This shaft joins a robot's wheel to its gear. Lengths run outward from the gear's inner face.

- Gear: 0 to 14, bore 16, 5 mm keyway.
- Two bearings, 15 x 35 x 11: 19 to 30 and 35 to 46.
- Wheel hub: 51 to 71, bore 15, 5 mm keyway.
- Loose 5 mm spacers, 15.25 bore, fill the three gaps.

The whole stack must be clamped from the outer end by one M5 screw and a washer, because the inner end is out of reach once the case is shut. Inboard of the gear there is a recess 26 mm across and 5.5 mm deep.

Peak torque is 17.8 N m. The tyre's 320 N acts at 44 mm, and turning adds 200 N sideways at 75 mm radius. We build 400 a year.

Everything is clamped from outside, so the inner end gets a fixed head, 22 mm across and 3 mm thick, which leaves 2.5 mm in the recess. From there the diameters only step down: 16 for the gear, 15 for bearings and hub. All parts slide on from one end, and all seats are turned in one chucking.

Two lengths make the clamping work. The gear's seat ends 0.4 mm inside the gear, so the spacer presses on the gear and not on the step. The shaft ends 0.5 mm inside the hub, so the washer presses on the hub.

Side force and the tyre's load together give 200 x 75 + 320 x 7 = 17,240 N mm, or 52 MPa in the plain 15 mm section next to the hub. Even doubled for the keyway that is modest for 42CrMo4. The bearing seats are ground to 15.005 mm for a firm fit on the rotating rings. Gear and hub seats are slightly under size, so those parts come off for service.

CAD program (CadQuery, mm):

```python
"""Axle. z runs outward from the robot's middle plane; the gear's inner face lies at z = 148."""

import cadquery as cq

PITCH = {3: 0.5, 4: 0.7, 5: 0.8, 6: 1}
ARM_IN = 139
ARM_WALL = 8
POCKET_Z = ARM_IN + ARM_WALL
BEARING = (15, 35, 11)  # 6202-2RS C3, whose lips shut the gear case toward the wheel
SPACER_L = 5
GEAR_Z, GEAR_W, GEAR_BORE = POCKET_Z + 1, 14, 16
BEARING_ZS = [GEAR_Z + GEAR_W + SPACER_L + k * (BEARING[2] + SPACER_L) for k in (0, 1)]
LIP_Z = BEARING_ZS[1] + BEARING[2]
HUB_Z = LIP_Z + SPACER_L
HUB_L = 20
AXLE_HEAD_D, AXLE_HEAD_T, END_THREAD = 22, 3, 16
AXLE_END = HUB_Z + HUB_L - 0.5
KEY_L, HUB_KEY_L, KEY_DEPTH = 12, 16, {4: (2.5, 1.8), 5: (3, 2.3)}  # DIN 6885 A: lengths, and depth in shaft and hub
AXLE_KEYS = [(GEAR_Z + GEAR_W / 2, GEAR_BORE, KEY_L), (HUB_Z + HUB_L / 2, BEARING[0], HUB_KEY_L)]  # middle, seat diameter, length


def turned(*points):
    """A solid of revolution about z from (diameter, z) points."""
    return (
        cq.Workplane("XZ")
        .polyline([(d / 2, z) for d, z in points])
        .close()
        .revolve(360, (0, 0, 0), (0, 1, 0))
    )


def blind_thread(d, depth):
    """A tapped hole from z = 0 downward, drilled three pitches deeper."""
    core, bottom = d - PITCH[d], depth + 3 * PITCH[d]
    return turned((0, 0), (d, 0), (d, -depth), (core, -depth), (core, -bottom), (0, -bottom - 0.3 * core))


def key_seat(d, w, length=KEY_L):
    """The DIN 6885 slot of a shaft that lies along z, open toward +x."""
    return cq.Workplane("YZ").workplane(offset=d / 2 - KEY_DEPTH[w][0]).slot2D(length, w, 90).extrude(w)


def axle_profile():
    """Head, gear seat f7, ground bearing seats k5, wheel seat f7."""
    head, gear, seat, wheel = GEAR_Z - AXLE_HEAD_T, GEAR_BORE - 0.02, BEARING[0] + 0.005, BEARING[0] - 0.02
    step = GEAR_Z + GEAR_W - 0.4
    return [(AXLE_HEAD_D - 1, head), (AXLE_HEAD_D, head + 0.5), (AXLE_HEAD_D, GEAR_Z), (gear, GEAR_Z), (gear, step - 0.5), (seat, step),
            (seat, LIP_Z + 1), (wheel, LIP_Z + 2), (wheel, AXLE_END - 0.8), (wheel - 1.6, AXLE_END)]


result = turned((0, GEAR_Z - AXLE_HEAD_T), *axle_profile(), (0, AXLE_END))
result = result.cut(blind_thread(5, END_THREAD).translate((0, 0, AXLE_END)))
for z, d, length in AXLE_KEYS:
    result = result.cut(key_seat(d, 5, length).translate((0, 0, z)))
```
